A disc is wanted to close the upper end of a 20 mm air cylinder and carry its two O-rings. Datum: its top face, which lies flat against a metal flange that also covers the ring seats.

- Housing seat: 26 mm diameter, its floor 4.6 mm below the datum.
- Rod through the centre: 7 mm, sliding 3.5 mm, guided by the metal flange and not by this disc.
- O-rings: 22.5 × 2 against the housing, 7 × 2 against the rod.
- Air from below: 8 bar, so up to 394 N upward into the metal flange.
- A 14 mm sleeve strikes the underside round the rod with 251 N, five million times a year, without a separate bumper.
- 0 to 60 °C, slight oil mist.
- 1,000 a year.

The underside has to take a metal sleeve's repeated blows, so the disc is acetal, which is softer than the sleeve and stands oil. At this volume it is turned from bar, with rim and both ring seats in one chucking.

Both seats are open steps in the top face. The rings drop in without being stretched over a lip, and the metal flange closes them. The outer step is 22.8 mm, leaving 1.6 mm for a 2 mm cord, 20% squeeze. The rod's is 10.4 mm, leaving 1.7 mm, 15% squeeze, since that ring slides. Both are 2.6 mm deep, so the cord has room to spread.

The disc is 4.5 mm thick, 0.1 mm less than the seat, and 1.9 mm remains under the rings. The 7.3 mm hole keeps it off the rod.

The model, in build123d:

```python
"""Sealing flange, standing on its underside at Z = 0; the brief's datum, the top face, is at Z = FLANGE_T."""

from build123d import *

EDGE_BREAK = 0.3
SEAT_D = 26
RING_SEAT_H = 2.6
FLANGE_T = 4.5
FLANGE_D, FLANGE_BORE = SEAT_D - 0.2, 7.3
FLANGE_SEAT_D, ROD_SEAT_D = 22.8, 10.4


def corner(sketch, x, y):
    """The sketch's vertex at this place."""
    return sketch.vertices().sort_by_distance((x, y, 0))[0]


step_z = FLANGE_T - RING_SEAT_H
with BuildPart() as flange:
    # Both O-ring seats open upward; the guide flange closes them
    with BuildSketch(Plane.XZ) as half:
        Polygon((FLANGE_BORE / 2, 0), (FLANGE_D / 2, 0), (FLANGE_D / 2, step_z), (FLANGE_SEAT_D / 2, step_z),
                (FLANGE_SEAT_D / 2, FLANGE_T), (ROD_SEAT_D / 2, FLANGE_T), (ROD_SEAT_D / 2, step_z),
                (FLANGE_BORE / 2, step_z), align=None)
        lead_ins = [(FLANGE_D, 0), (FLANGE_SEAT_D, FLANGE_T), (ROD_SEAT_D, FLANGE_T)]
        chamfer([corner(half, d / 2, z) for d, z in lead_ins], EDGE_BREAK)
    revolve(axis=Axis.Z)

result = flange.part
```
